- Floor of a wooden cutlery drawer in a heated kitchen; it carries 5 kg.
- Datum: the drawer's rear face and centre line.
- Sides: inner faces 463 mm apart, each with a groove 6.5 high and 6 deep.
- Front: the same groove, its bottom 446 mm from the datum face.
- Back board: 15 thick, flush with the datum face. Its lower edge is 6 mm above the level on which the floor's underside lies. The floor slides in beneath it after the drawer is glued.
- Below, the drawer's sides slide on a rail, and the floor passes over it with 8 mm to spare, so nothing may hang down.
- It must come out again for repair.
- 120 a year, at low cost.

Solid oak this wide would move about 7 mm in a year and either jam in the grooves or drop out of them. Plywood keeps its size and is cheaper, and a stock 6 mm sheet suits the 6.5 mm grooves.

The panel is 474 x 445.5 mm. It has 0.5 mm of play at each side and at the front, and still enters 5.5 mm into all three grooves. At the rear it ends flush with the back board.

A single 3 x 20 mm screw, 7.5 mm from the rear edge, goes up into the back board. It keeps the panel from sliding out, and taking it out frees the panel. Its head is countersunk into the underside, clear of the rail. The outline is routed from sheet, with one hole to drill.

The model, in CadQuery:

```python
"""Drawer bottom. The origin is the middle of its underside; +Y points to the rear edge, at y = 222.75."""

import cadquery as cq

LEG_X = 285
BLOCK = 75
END_SPAN = 2 * LEG_X - BLOCK
BOTTOM_SCREW = (3, 20)
SCREW_PLAY = 0.5
DRAWER_L = 450
DRAWER_T = 15
DRAWER_PLAY = 1
DRAWER_W = END_SPAN - 2 * DRAWER_PLAY
TAIL_L = 10
BOTTOM_T = 6
GROOVE = 6
BOTTOM_W, BOTTOM_L = DRAWER_W - 2 * (DRAWER_T - GROOVE) - DRAWER_PLAY, DRAWER_L - TAIL_L + GROOVE - DRAWER_PLAY / 2

bottom = (
    cq.Workplane("XY")
    .box(BOTTOM_W, BOTTOM_L, BOTTOM_T, centered=(True, True, False))
    .faces("<Z")
    .workplane(origin=(0, (BOTTOM_L - DRAWER_T) / 2, 0))
    .cskHole(BOTTOM_SCREW[0] + SCREW_PLAY, 2 * BOTTOM_SCREW[0], 90)
)

result = bottom
```
